Inside a robot's forearm a steel drive tube, 50 mm outside with a 4.6 mm wall, spins at up to 1,240 rpm on two ball bearings, a 6010 and a 6210. A wave spring pushes the first bearing forward with 900 N. That force has to get from the first bearing's inner ring into the tube, and from the tube into the second bearing's inner ring. It keeps the second bearing on its shoulder against 510 N of gear thrust.

Design one part that does this at both places. The tube is plain there, with no groove or shoulder, and the exact position is found at assembly. Stay clear of the outer rings, which begin at 70 mm diameter on the smaller bearing. The room is dry. We need 3,000 a year.

A plain tube and a position found at assembly rule out circlips and shoulders, so this is a ring that slides on and is locked where it stands. One radial M8 set screw does that by bearing on the tube.

The ring has a 50 mm bore and is 66 mm outside. This leaves a wall of 8 mm, which gives the M8 thread one diameter of length and lets an 8 mm screw end flush, so nothing sticks out of the spinning ring. The outside also stays 2 mm clear, all round, of the smaller bearing's outer ring. The end faces press on the inner rings. They also lap the gap beside them, so a sealed bearing's seal must lie below the ring's face.

The width is 16 mm, with the screw in the middle. Both ends are the same, so the ring fits either way round at either bearing. It is turned from C45 tube, which saves boring out solid bar, then drilled and tapped once.

CAD program (build123d, mm):

```python
"""Thrust collar."""

import math
from functools import cache
from build123d import *

PITCH = {3: 0.5, 4: 0.7, 5: 0.8, 6: 1, 8: 1.25, 10: 1.5, 12: 1.75, 16: 2, 20: 2.5, 24: 3}
TAP_DRILL = {3: 2.5, 4: 3.3, 5: 4.2, 6: 5, 8: 6.8, 10: 8.5, 12: 10.2, 16: 14, 20: 17.5, 24: 21}
DRIVE_TUBE = 50
THRUST_COLLAR = (66, 16)
CUT = Mode.SUBTRACT
HOLES = []  # a record of each hole as it is drawn; the shape doesn't depend on it


def along_x(y=0, z=0):
    return Plane((0, y, z), x_dir=(0, 1, 0), z_dir=(1, 0, 0))


def sketch(points):
    """A closed outline of lines and arcs."""
    spots, turns, edges = [Vector(p[0], p[1]) for p in points], [], []
    for k, point in enumerate(points):
        here, size = spots[k], point[2] if len(point) > 2 else 0
        back, on = (spots[k - 1] - here).normalized(), (spots[(k + 1) % len(spots)] - here).normalized()
        half = math.radians(back.get_angle(on)) / 2
        run = size / math.tan(half) if size > 0 else -size
        crown = here + (back + on).normalized() * (size / math.sin(half) - size) if size > 0 else None
        turns.append((here + back * run, crown, here + on * run))
    for k, (start, crown, end) in enumerate(turns):
        if (end - start).length > 1e-6:
            edges.append(Edge.make_line(start, end) if crown is None else Edge.make_three_point_arc(start, crown, end))
        following = turns[(k + 1) % len(turns)][0]
        if (following - end).length > 1e-6:
            edges.append(Edge.make_line(end, following))
    face = Face(Wire(edges))
    return face if face.normal_at().Z > 0 else -face


def half_section(plane, rows):
    return Plane(plane.origin, x_dir=plane.x_dir, z_dir=-plane.y_dir) * sketch([(r[0] / 2, *r[1:]) for r in rows])


def turned(plane, rows, mode=Mode.ADD):
    """Revolves rows of (diameter, height) about the plane's normal."""
    revolve(half_section(plane, rows), Axis(plane.origin, plane.z_dir), mode=mode)


def holes(plane, spots, z0, z1, rows, **facts):
    way = plane.z_dir * math.copysign(1, z1 - z0)
    cutter = Solid.revolve(half_section(Plane.XY, [(0, 0), *rows]), 360, Axis.Z)
    mouths = [plane.from_local_coords((u, v, z0)) for u, v in spots]
    HOLES.extend(dict(at=tuple(mouth), along=tuple(way), depth=abs(z1 - z0), **facts) for mouth in mouths)
    add([Plane(mouth, z_dir=way) * cutter for mouth in mouths], mode=CUT)


def drill_point(d, depth):
    return [(d, depth), (0, depth + 0.3 * d)]


def tapped(plane, spots, d, z0, z1, through=False, drill=None, pitch=None):
    """Threads from z0 to z1; blind ones are drilled three pitches deeper, or as deep as drill says."""
    depth, core = abs(z1 - z0), d - pitch if pitch else TAP_DRILL[d]
    drill = drill or depth + 3 * (pitch or PITCH[d])
    end = [(0, depth)] if through else [(core, depth), *drill_point(core, drill)]
    holes(plane, spots, z0, z1, [(d, 0), (d, depth), *end], kind="tap", d=d, core=core, drill=None if through else drill, pitch=pitch or PITCH[d])


Z = Plane.XY


@cache
def make_thrust_collar(blank=False):
    """One at each of the drive tube's bearings. They pass on the wave spring's 900 N, which holds the front bearing on the wrist's shoulder against the mitre gears' 510 N."""
    outside, width = THRUST_COLLAR
    with BuildPart() as collar:
        turned(Z, [(DRIVE_TUBE, 0, -0.5), (outside, 0, -1), (outside, width, -1), (DRIVE_TUBE, width, -0.5)])
        if not blank:
            tapped(along_x(0, width / 2), [(0, 0)], 8, outside / 2, DRIVE_TUBE / 2 - 1, through=True)
    return collar.part


result = make_thrust_collar()
```
